This part carries the 50 mm tow ball at the tip of a beach tractor's lifting arm. Forty a year.

Datum is the arm's hinge axis, with the arm level. Two 40 x 20 mm steel tubes run to the nose, 40 mm to each side of the middle. Their tops are 47 mm above the axis and they end 533 mm from it. The ball's centre belongs 598 mm out and 90 mm up, and the ball must stand upright when the arm is raised 12 degrees. Its foot is 74 x 90 mm, with six M8 bolts: two rows 66 mm apart, 25 mm pitch. The centre is 44 mm above the foot's underside.

Underneath, two 6 mm lugs, 28 mm apart, take the lift's push; they are welded to this part and reach under the ball. Between them sits the eye of the lift's rod, 24 mm across and 27 mm wide, on a pin 548 mm out and 36 mm up. The ball sees 1.47 kN down and 1.4 kN of pull. No nut can be reached from below.

With no access below, the bolts need threads in the plate itself. That sets the thickness: 8 mm gives M8 a full diameter of thread. The pull of 1.4 kN at 44 mm makes 62 N m. Over the 50 mm between the outer bolts this is about 0.6 kN each, which S355 holds easily.

The plate is laser cut and bent once, 12 degrees down, so the ball stands upright with the arm raised by as much. The rear part lies flat on the tubes. It is 114 mm wide, 3 mm short of their outer faces on each side, which leaves a ledge for the weld. Ahead of the bend it widens to 128 mm under the ball's foot.

A 40 mm wide window crosses the bend. The rod's eye needs it: its top stands 48 mm up, 1 mm above the plate's underside. Its long edges line up with the lugs' outer faces, so the lugs can be welded from above. Beyond the window the lugs support the ball's seat directly. Six 6 mm holes lie over the tubes.

The model, in build123d:

```python
"""Nose plate."""

from build123d import *

SIDES = (-1, 1)
UP = (Align.CENTER, Align.CENTER, Align.MIN)
RAIL_TOP = 47
NOSE_T, NOSE_HALF, NOSE_ROOT, NOSE_BEND_X, NOSE_DROP, NOSE_R = 8, 57, -388, -547, 12, 14
PLATFORM_L, PLATFORM_HALF, NOSE_WINDOW_X, NOSE_WINDOW_HALF = 82, 64, -487, 20
NOSE_HOLES = [(x, s * 42) for x in (-437, -492, -522) for s in SIDES]
BALL_ALONG = 38
BALL_BOLTS = [(x, s * 33) for x in (-25, 0, 25) for s in SIDES]


def outline(points, plane=Plane.XY):
    """A closed sketch through corners (x, y), or (x, y, radius) where the corner is round."""
    with BuildSketch() as sketch:
        Polygon(*[p[:2] for p in points], align=None)
        for x, y, radius in (p for p in points if len(p) == 3):
            fillet(sketch.vertices().sort_by_distance((x, y, 0))[0], radius)
    face = sketch.face()
    return plane * (face if face.normal_at().Z > 0 else -face)


def along_x(x, y=0, z=0):
    return Plane((x, y, z), x_dir=(0, 1, 0), z_dir=(1, 0, 0))


PLATFORM = Location((NOSE_BEND_X, 0, RAIL_TOP - NOSE_R), (0, -NOSE_DROP, 0)) * Location((0, 0, NOSE_R))

root = [(NOSE_ROOT, NOSE_HALF, 3), (NOSE_BEND_X, NOSE_HALF), (NOSE_BEND_X, NOSE_WINDOW_HALF), (NOSE_WINDOW_X, NOSE_WINDOW_HALF, 3)]
tip = [(-12, NOSE_WINDOW_HALF, 3), (0, NOSE_WINDOW_HALF), (0, NOSE_HALF), (-8, NOSE_HALF, 10), (-22, PLATFORM_HALF, 10), (-PLATFORM_L, PLATFORM_HALF, 16)]
with BuildPart() as plate:
    extrude(outline(root + [(p[0], -p[1], *p[2:]) for p in root[::-1]], Plane.XY.offset(RAIL_TOP)), NOSE_T)
    with BuildSketch(along_x(NOSE_BEND_X, 0, RAIL_TOP + NOSE_T / 2)):
        with Locations([(s * (NOSE_HALF + NOSE_WINDOW_HALF) / 2, 0) for s in SIDES]):
            Rectangle(NOSE_HALF - NOSE_WINDOW_HALF, NOSE_T)
    revolve(axis=Axis((NOSE_BEND_X, 0, RAIL_TOP - NOSE_R), (0, -1, 0)), revolution_arc=NOSE_DROP)
    extrude(outline(tip + [(p[0], -p[1], *p[2:]) for p in tip[::-1]], Plane(PLATFORM)), NOSE_T)
    with Locations([PLATFORM * Location((x - BALL_ALONG, y)) for x, y in BALL_BOLTS]):
        Cylinder(8 / 2, NOSE_T, align=UP, mode=Mode.SUBTRACT)  # tapped M8 right through
    with Locations([(x, y, RAIL_TOP) for x, y in NOSE_HOLES]):
        Cylinder(3, NOSE_T, align=UP, mode=Mode.SUBTRACT)

result = plate.part
```
